An ultrasonic sensor looks ahead from a delivery robot, to find glass that its other sensors miss. It sits midway between two frame posts, and this part holds it there.

Datum: the point midway between the posts, in their front faces, at the sensor's height.
- The posts are 20 mm wide, with axes 85 mm to each side. Each takes an M4 screw in its slot at the datum's height.
- The sensor weighs 25 g and has a flange 66 × 12 mm with two holes for M3 screws, 58 mm apart, driven from the front.
- Its two 16 mm eyes stand in 17 mm holes in the outer cover, so it must not sag or shift by more than 0.5 mm.
- Cables may tug with 10 N. Two adhesive cable mounts, 13 mm square, need room beside the sensor.
- 2,000 a year.

The posts' faces and the sensor's back are parallel, so a flat strip between them is all that is needed, with no bend to get wrong.

It is 190 mm long and ends level with the posts' outer sides. Its 24 mm height covers the sensor's flange and gives the cable mounts a full seat. Between flange and post there are 42 mm, enough for both mounts side by side.

At 2 mm thick, a 10 N tug in the middle bends it forward by 10 × 170³/(48 × 210,000 × 16) = 0.3 mm. Upright, where the eyes could touch the cover, the strip stands on edge and is far stiffer.

The outer holes are 4.5 mm for the posts' screws. The inner two are 4.2 mm, for pressed-in M3 nuts, since 2 mm of sheet is thin for a thread. Laser-cut DC01 does for all of it.

The model, in build123d:

```python
"""Sonar bar."""

from build123d import *

SHEET = 2
POST = 20
UPPER_POSTS = ((85, 150), (-85, 150), (-161, 40), (-158, -75))  # x and y of the robot's upper posts; the bar spans the first two
SONAR_HOLES = 58
CLEAR = {3: 3.4, 4: 4.5, 5: 5.5, 6: 6.6}
CLINCH = {3: 4.2, 4: 5.4}       # holes for self-clinching nuts
SIDES = (1, -1)
CUT = Mode.SUBTRACT


def both(*points):
    """The points and their mirror images in x."""
    return [(s * p[0], *p[1:]) for p in points for s in SIDES]


def level(z):
    return Plane.XY.offset(z)


def rounds(plane, points, d, length, taper=0, mode=Mode.ADD):
    """Round bosses on the plane; a positive taper narrows them away from it."""
    with BuildPart() as tool:
        with BuildSketch(plane):
            with Locations(*points):
                Circle(d / 2)
        extrude(amount=length, taper=taper)
    add(tool.part, mode=mode)


def holes(plane, points, d, depth, taper=0):
    rounds(plane, points, d, depth, taper, CUT)


x = UPPER_POSTS[0][0]
with BuildPart() as part:
    with BuildSketch():
        RectangleRounded(2 * x + POST, 24, 3)
    extrude(amount=SHEET)
    holes(level(0), both((x, 0)), CLEAR[4], SHEET)
    holes(level(0), both((SONAR_HOLES / 2, 0)), CLINCH[3], SHEET)

result = part.part
```
